- Drives the bend axis of a robot wrist from a 100 W servo motor, by toothed belt and a 50:1 reducer.
- Motor shaft: 8 mm, 14 mm long from its collar, with a 2 mm key standing 0.8 mm out and an M4 thread in the end.
- Belt: 3 mm pitch, 6 mm wide, 1.3 mm from the pulley's outside to the belt's back. Its middle runs 11 mm from the collar.
- The driven pulley has 33 teeth and no flanges.
- The joint must turn at 470°/s and give 22 N m continuously. The motor gives 0.32 N m, is limited to 0.63 at peak to spare the reducer, and may run at 6,500 rpm; 85% of its torque arrives.
- The belt must go on and off with the pulley in place.
- Dry, closed room. 1,500 a year.

Speed and torque leave one tooth number. At 470°/s the reducer's input turns at 3,917 rpm. With 20 teeth the motor runs at 6,460 rpm and the joint gets 0.32 × 0.85 × 50 × 33/20 = 22.4 N m. With 19 the motor would be too fast, and with 21 the torque falls to 21.4.

Twenty teeth make an outside diameter of 18.34 mm. The toothed part is 7 mm wide for the 6 mm belt and centred 11 mm from the collar; a 15 mm hub fills the distance behind it. One 23 mm flange is turned on, 1 mm higher than the belt's back. The outer side stays open so the belt can slip on; a washer under the end screw then guides it.

The pulley is 14.5 mm long, half a millimetre more than the shaft, so that screw clamps it. Peak belt pull is only 66 N, so 6061 is enough: turned, grooves milled, keyway broached.

CAD program (FreeCAD, mm):

```python
"""J5 motor pulley."""

import math

import FreeCAD as App
import Part
from FreeCAD import Vector


def pulley_d(teeth):
    return round(teeth * BELT_PITCH / math.pi - 2 * BELT_CORD, 2)


KEY = {8: (2, 0.8, 1), 10: (3, 1.2, 1.4), 12: (4, 1.5, 1.8), 16: (5, 2, 2.3), 19: (6, 2.5, 2.8)}  # DIN 6885 by shaft: width, height over the shaft, depth in the hub
SERVO_100_COLLAR = 6  # the 100 W motor of J5, the bend axis; collar counts from its flange face
BELT_PITCH = 3
BELT_CORD = 0.38
GROOVE_W, GROOVE_DEPTH, PULLEY_W = 1.9, 1.2, 7
J5_TEETH = (20, 33)
MOUNT_Y = 64
PULLEY_Y = 77.5
PULLEY_HUB, PULLEY_FLANGE_D = PULLEY_Y - MOUNT_Y - SERVO_100_COLLAR, 23

teeth = J5_TEETH[0]
shaft = 8
edge = 0.2
length = PULLEY_HUB + PULLEY_W

hub_r = 15 / 2
flange_r = PULLEY_FLANGE_D / 2
flange_z = PULLEY_HUB - 1.5
belt_r = pulley_d(teeth) / 2
bore_r = shaft / 2

# half section as points (radius, z), with its proud corners chamfered
half_section = [
    (hub_r - edge, 0),
    (hub_r, edge),
    (hub_r, flange_z),
    (flange_r - edge, flange_z),
    (flange_r, flange_z + edge),
    (flange_r, PULLEY_HUB - edge),
    (flange_r - edge, PULLEY_HUB),
    (belt_r, PULLEY_HUB),
    (belt_r, length - edge),
    (belt_r - edge, length),
    (bore_r + edge, length),
    (bore_r, length - edge),
    (bore_r, edge),
    (bore_r + edge, 0),
]
points = [Vector(r, 0, z) for r, z in half_section]
profile = Part.Face(Part.makePolygon(points + points[:1]))
wheel = profile.revolve(Vector(0, 0, 0), Vector(0, 0, 1), 360)

# keyway
width, _, depth = KEY[shaft]
keyway = Part.makeBox(bore_r + depth, width, length, Vector(0, -width / 2, 0))
wheel = wheel.cut(keyway)

# belt grooves, round at the bottom and open to the outside
r = GROOVE_W / 2
x0 = belt_r - GROOVE_DEPTH
x1 = x0 + 4
z = length - PULLEY_W
flank_x = x0 + r - 0.03  # the round ends just short of a half turn, clear of the chamfer on the teeth
a, b = Vector(flank_x, r, z), Vector(flank_x, -r, z)
c, d = Vector(x1, -r, z), Vector(x1, r, z)
outline = Part.Wire([
    Part.Arc(a, Vector(x0, 0, z), b).toShape(),
    Part.LineSegment(b, c).toShape(),
    Part.LineSegment(c, d).toShape(),
    Part.LineSegment(d, a).toShape(),
])
groove = Part.Face(outline).extrude(Vector(0, 0, PULLEY_W + 1))
grooves = [groove.rotated(Vector(0, 0, 0), Vector(0, 0, 1), i * 360 / teeth) for i in range(teeth)]

result = wheel.cut(grooves).removeSplitter()
Part.show(result)
```
